An open grid of 16 mm round bars lies over the top of a portal, supported on tube posts. The joint between post and grid has to be assembled high up, with hand tools. Please design one half of that joint; the same piece is used on the post and under the grid. Four joints per machine make sixteen pieces a year.

The post is a tube, 70 mm outside diameter, centred on the joint. One grid bar crosses the joint's centre on top. A second lies on that bar, square to it, 35 mm to one side of the centre at two joints and 50 mm at the other two; it ends 15 mm past the first bar's middle. Each joint carries about 100 N. It stands indoors, in cement dust. Tools have to reach in beside the post.

The load is trivial, so access decides the shape. A round plate closes the tube and takes four M10 bolts through 11 mm holes on a 110 mm circle. Between a 16 mm nut and the tube about 11 mm stays free for the weld and the spanner.

The holes sit at 45° to the grid bar. Bolt centres are then 39 mm from its middle, and the heads clear it. The second bar passes over one bolt of each joint, only 16 mm above the plate, so that bolt cannot be dropped in from above. It goes in from below, with its nut on top: an M10 x 30 stands 14 mm out of the two plates and stays 2 mm under the bar. The pattern repeats every quarter turn, so both halves match in any of four positions.

The diameter of 140 mm leaves 15 mm from hole centre to edge. At 8 mm thick the plate stays flat when it is welded to the post or the bar. It is laser-cut S235, holes included, with no further work.

The model, in CadQuery:

```python
"""Grid cap."""

import cadquery as cq

CLEAR = {5: 5.5, 6: 6.6, 8: 9, 10: 11, 12: 13.5, 16: 17.5, 20: 22, 22: 22.3, 24: 25, 25: 25.5}
CAP_T = 8
GRID_CAP = 140
GRID_PCD = 110


result = (
    cq.Workplane("XY")
    .workplane(offset=-CAP_T / 2)
    .circle(GRID_CAP / 2)
    .polarArray(GRID_PCD / 2, 45, 360, 4)
    .circle(CLEAR[10] / 2)
    .extrude(CAP_T)
)
```
